Design the last gear of a three-stage reducer in a toy-sized robot. It must turn with the output shaft.

Take positions along the shaft from the gearbox's inner face. The shaft is 2 mm across, knurled here, and has a shoulder at 9.05 that the gear must stop against. A free-running gear ends at 6.05 on the same shaft, and the lid begins at 9.2. A rim under the lid reaches into the chamber to 8.65, from a radius of 7.25 mm out to the wall. The chamber's radius is 8.25 mm.

The driving pinion is acetal: 10 teeth, module 0.5, 20°, profile shift +0.4, tip 6.3 mm, on a centre 10 mm away. Its teeth run from 5.85 to 8.5, and a large wheel beside them ends at 5.85. The stage reduces 3:1.

Stall torque is 47 mN·m, and nominal speed 126 rpm. Expect grease and a little play in the bearings. We use 6,000 a year.

With a 10-tooth pinion and 3:1, the gear has 30 teeth. At module 0.5 its pitch radius is 7.5 mm, so stall puts 47 / 7.5 = 6.3 N on the teeth.

I mould it in PA6, because the pinion is acetal and unlike plastics wear each other less. The teeth are 1.9 mm wide, from 6.4 to 8.3, fully inside the pinion's length, 0.55 mm clear of the wheel beside it and 0.35 mm clear of the lid's rim. A shift of −0.3 suits the pinion's +0.4. The tip is 15.7 mm across, which keeps the teeth in mesh when the bearings' play is taken up and leaves 0.4 mm to the chamber.

A 5 mm boss lengthens the bore to 2.65 mm and ends at the shaft's shoulder. The bore is 1.92 mm, a press of 0.08, with a lead-in at the shoulder's end.

The gate sits in a dimple 0.4 mm deep, so its stub can't rub on the next gear.

CAD program (CadQuery, mm):

```python
"""Output gear. z = 0 is its back face, 6.4 from the gearbox's inner face; z runs toward the shaft's shoulder."""

import math
import cadquery as cq

MODULE, LARGE, BACKLASH = 0.5, 30, 0.08
SHIFT, TIP_D = -0.3, 15.7  # long teeth: they stay in mesh when the bores' play is taken up
CASE_H = 9.2
OUTPUT_FACE = 1.9
OUTPUT_W = 6.4
GATE_R, GATE_D, DIMPLE = 4.5, 0.9, 0.4  # each gear is gated in a dimple, clear of what runs on it
PRESS = 0.08
FLOAT = 0.15
GEAR_SEAT = CASE_H - FLOAT
SHAFT_D = 2


def teeth(count, tip, shift):
    """Involute teeth of 20 degrees out to the radius tip, one on +x. Pinions are shifted out, wheels in."""
    pitch, angle = MODULE * count / 2, math.radians(20)
    base, root = pitch * math.cos(angle), pitch + MODULE * (shift - 1.25)
    half = (MODULE * (math.pi / 2 + 2 * shift * math.tan(angle)) - BACKLASH) / (2 * pitch) + math.tan(angle) - angle
    start = max(base, root)
    radii = [start + (tip - start) * u for u in (0, 0.1, 0.35, 0.65, 1)]
    flank = [(r, half - math.tan(math.acos(base / r)) + math.acos(base / r)) for r in radii]
    foot = flank[0][1]

    def at(r, turn, tooth):
        a = 2 * math.pi * tooth / count + turn
        return (r * math.cos(a), r * math.sin(a))

    outline = cq.Workplane("XY").moveTo(*at(root, -foot, 0))
    for k in range(count):
        outline = (
            outline.lineTo(*at(start, -foot, k))
            .spline([at(r, -turn, k) for r, turn in flank[1:]], includeCurrent=True)
            .threePointArc(at(tip, 0, k), at(tip, flank[-1][1], k))
            .spline([at(r, turn, k) for r, turn in flank[-2::-1]], includeCurrent=True)
            .lineTo(*at(root, foot, k))
            .threePointArc(at(root, math.pi / count, k), at(root, -foot, k + 1))
        )
    return outline.close()


# What is left of its gate stays below the back face.
dimple = cq.Solid.makeCone(
    1 + DIMPLE * math.tan(math.radians(30)), 1, DIMPLE, pnt=cq.Vector(GATE_R, 0, 0)
)
gate = cq.Workplane("XY", origin=(GATE_R, 0, 0.1)).circle(GATE_D / 2).extrude(DIMPLE - 0.1)
boss = cq.Workplane("XY").circle(5 / 2).extrude(GEAR_SEAT - OUTPUT_W)

gear = teeth(LARGE, TIP_D / 2, SHIFT).extrude(OUTPUT_FACE).cut(dimple).union(gate).union(boss)

# A bore along z with a lead-in at its start.
bore_d = SHAFT_D - PRESS
result = (
    gear.faces(">Z")
    .workplane(origin=(0, 0, 0))
    .cskHole(bore_d, bore_d + 2 * 0.3 * math.tan(math.radians(35)), 2 * 35)
)
```
